A gripper holds a plywood board, 1,220 mm deep and 12 kg, by one edge. Two flat aluminium prongs reach under the board and carry its overhang. Each needs a pad near its tip, so that the board neither slips nor gets marked.

The prong is 40 mm wide with 10 mm corner radii at the tip. The pad's middle should sit about 181 mm in from the board's edge. Other pads nearer the edge, their middles 21 mm in from it, hold the board 2.6 mm off the metal when gripped, and yours must keep it level with them. The board may be held off its middle, and then tips down on one pad with up to 370 N.

Sawdust, plaster dust, now and then rain. 40 a year.

The pad is a soft, grippy spacer, so it's cut by laser from 3 mm EPDM sheet, which stands rain and weather, and glued to the prong. No mould is needed.

At 3 mm it stands 0.4 mm above the 2.6 mm at which the board lies level. The load squeezes out part of that, and the rest tilts the board by 0.14° at most.

It measures 36 x 34 mm. 370 N over about 1,170 mm² is 0.32 MPa, low enough for rubber not to creep out sideways or print the plywood.

The width leaves 2 mm of bare metal along each side of the prong, and the pad is set the same 2 mm back from the tip, so a knock on the prong's rim doesn't reach its edge and peel it. The corners are rounded to 8 mm, which keeps that margin even round the prong's 10 mm corners.

The margin doesn't help against a board that slides in along the metal: it would run into the pad's edge, which stands 3 mm high, and could peel it. So the board has to come in above the pads and then settle on them. The gripper opens by 20 mm, which leaves room for that.

The part in CadQuery (millimetres):

```python
"""Prong pad."""

import cadquery as cq

PAD_T = 3
PAD_L = 34
PRONG_W = 40

result = (
    cq.Workplane("XY")
    .rect(PRONG_W - 4, PAD_L)
    .extrude(PAD_T)
    .edges("|Z")
    .fillet(8)
)
```
